A plastic energy chain, 64 mm wide and 44 mm high, feeds a crane that runs to and fro in a cleanroom cabinet. We need something for its lower run to lie in.

Take x from the machine's middle, y from the chain's centre line, and z from the top of the two cross members that are the only supports. These are 50 mm wide, at x = ±548, and each has an M5 thread in its top at y = 39. The chain's fixed end has M5 threads in its underside at x = −717.5, y = ±32. Its cable tie comb ends at x = −766. With the crane at its far end, the chain touches down as far as x = 1018.

Allow 4 kg a metre for chain and cables. The free ends must not droop visibly, and the chain must not wander sideways. A floor sheet lies 5 mm below z = 0, with a 36 mm tool hole under each of the chain's two threads. You have 80 mm either side of the centre line. One per machine, 30 a year.

The run needs a floor, two sides and stiffness beyond its supports, and a folded channel gives all three. I cut it from 3.04 mm 304 stainless steel and passivate it, so there is no paint for the chain to rub off.

It reaches from x = −800 to 1100, past the tie comb at one end and the last touchdown at the other. That leaves 527 mm hanging free beyond the right cross member. A flat strip there would droop about 10 mm under itself and the chain. With 45 mm sides it droops less than 0.1 mm. The sides also stand nearly as high as the chain.

The channel is 116 mm wide, because the screws to the cross members sit beside the chain, at y = 39. Their 9.5 mm heads then clear its flank by about 2 mm.

That holds only while the chain runs true. Plain sides would let it wander 23 mm, so it could come down on the right-hand screw head. So the top of each side is folded inward as a lip, whose edge stands 34 mm from the centre line. The lips leave the chain 2 mm each way, just short of the screw heads. They run from x = −680 to 1100, and so begin past the chain's end bracket, which is 76 mm wide. The lip on the +y side has a 20 mm notch at x = −548 and at x = 548, where the screws to the cross members go in from above. The chain's 50 mm links bridge these notches. The lips' edges are rounded before folding, so that they don't scrape the chain. The lips are folded first, and then the sides, with a gooseneck punch.

Two more 5.5 mm holes take the chain's anchor screws from below. Low button heads, under 3 mm, fit in the 5 mm over the floor sheet.

CAD program (build123d, mm):

```python
"""Chain trough."""

from math import radians, tan
from build123d import *

Y = Vector(0, 1, 0)
Z = Vector(0, 0, 1)
CUT = Mode.SUBTRACT
ON_BASE = (Align.CENTER, Align.CENTER, Align.MIN)
LENGTH = 3340
FLOOR_GAP = 60
CORNER = 50
LONG_SPAN = LENGTH - 2 * CORNER
COVER_T = 3.04
CLEAR = {3: 3.4, 4: 4.5, 5: 5.5, 6: 6.6, 8: 9, 10: 11}
SKIRT = (FLOOR_GAP + CORNER, 340)


def size(span):
    return span[1] - span[0]


def middle(span):
    return (span[0] + span[1]) / 2


def about(width, centre=0):
    return centre - width / 2, centre + width / 2


def spaced(count, pitch, centre=0):
    return [centre + (k - (count - 1) / 2) * pitch for k in range(count)]


def grid(xs, ys, zs):
    return [(x, y, z) for x in xs for y in ys for z in zs]


CROSS_BEAMS = spaced(2, (LONG_SPAN + CORNER) / 3)
PORT_PITCH = 305
PORTS = spaced(2, PORT_PITCH)
CRANE_X = PORTS[1]
TRAVEL_CHAIN = (125, 50, (64, 44), (50, 32), 1250, 500)
CHAIN_END = 40
TROUGH_Y, TROUGH_WIDTH, TROUGH_X, TROUGH_SCREW_Y, TROUGH_T = -340, 116, (-800, 1100), 39, COVER_T
# Lips on the sides leave the chain 2 each way; one is notched over the screws to the cross members
TROUGH_HEIGHT, TROUGH_LIP_X, TROUGH_LIP_Y, TROUGH_NOTCH = 45, (-680, TROUGH_X[1]), 34, 20
TOW_X = -100


def block(xs, ys, zs, mode=Mode.ADD):
    with Locations((middle(xs), middle(ys), middle(zs))):
        Box(abs(size(xs)), abs(size(ys)), abs(size(zs)), mode=mode)


def boss(diameter, places, along, length, mode=Mode.ADD):
    with Locations(*(Plane(place, z_dir=along) for place in places)):
        Cylinder(diameter / 2, length, align=ON_BASE, mode=mode)


def drill(diameter, places, along, depth):
    boss(diameter, places, along, depth, CUT)


def shifted(places, x=0, y=0, z=0):
    return [(a + x, b + y, c + z) for a, b, c in places]


def moved(frame, places):
    return [tuple((frame * Location(place)).position) for place in places]


def flange(corner, out, up, length, height, t, radius=None, splay=0):
    """A bend of 90 degrees less splay, and its leg. corner: the middle of the sharp outer edge; out: the leg's outer side; up: the way it runs."""
    inner = radius or t
    outer = inner + t
    plane = Plane(corner, x_dir=out, z_dir=out.cross(up)).offset(-length / 2)
    with BuildSketch(plane) as face:
        with BuildLine():
            outside, inside = (CenterArc((-outer, outer), r, -90, 90 - splay) @ 1 for r in (outer, inner))
            leg = Vector(tan(radians(splay)), 1) * (height - outer)
            Line((-outer, 0), (-outer, t))
            Polyline(outside, outside + leg, inside + leg, inside)
        make_face()
    extrude(face.sketch, length, dir=plane.z_dir)


def chain_screws(chain, way):
    """A chain's bend is centred on the origin and bulges toward +x. way: -1 for the fixed run, below, and 1 for the moving run."""
    radius, _, (width, height), *_ = chain
    return grid([-chain[4 + (way > 0)] - CHAIN_END / 2], about(width), [way * radius - height / 2])


def travel_chain_place():
    radius, _, (_, height), *_, moving = TRAVEL_CHAIN
    return Pos(TOW_X + moving, TROUGH_Y, SKIRT[0] + TROUGH_T + height / 2 + radius)


with BuildPart() as piece:
    block(TROUGH_X, about(TROUGH_WIDTH - 4 * TROUGH_T), (0, TROUGH_T))
    for side in (-1, 1):
        edge = side * TROUGH_WIDTH / 2
        flange((middle(TROUGH_X), edge, 0), side * Y, Z, size(TROUGH_X), TROUGH_HEIGHT - 2 * TROUGH_T, TROUGH_T)
        flange((middle(TROUGH_LIP_X), edge, TROUGH_HEIGHT), Z, -side * Y, size(TROUGH_LIP_X), TROUGH_WIDTH / 2 - TROUGH_LIP_Y, TROUGH_T)
    for x in CROSS_BEAMS:
        block(about(TROUGH_NOTCH, x), about(TROUGH_NOTCH, TROUGH_SCREW_Y), (TROUGH_HEIGHT - TROUGH_T, TROUGH_HEIGHT), CUT)
    anchor = shifted(moved(travel_chain_place(), chain_screws(TRAVEL_CHAIN, -1)), CRANE_X, -TROUGH_Y, -SKIRT[0])
    drill(CLEAR[5], anchor + grid(CROSS_BEAMS, [TROUGH_SCREW_Y], [TROUGH_T]), -Z, TROUGH_T)

result = piece.part
```
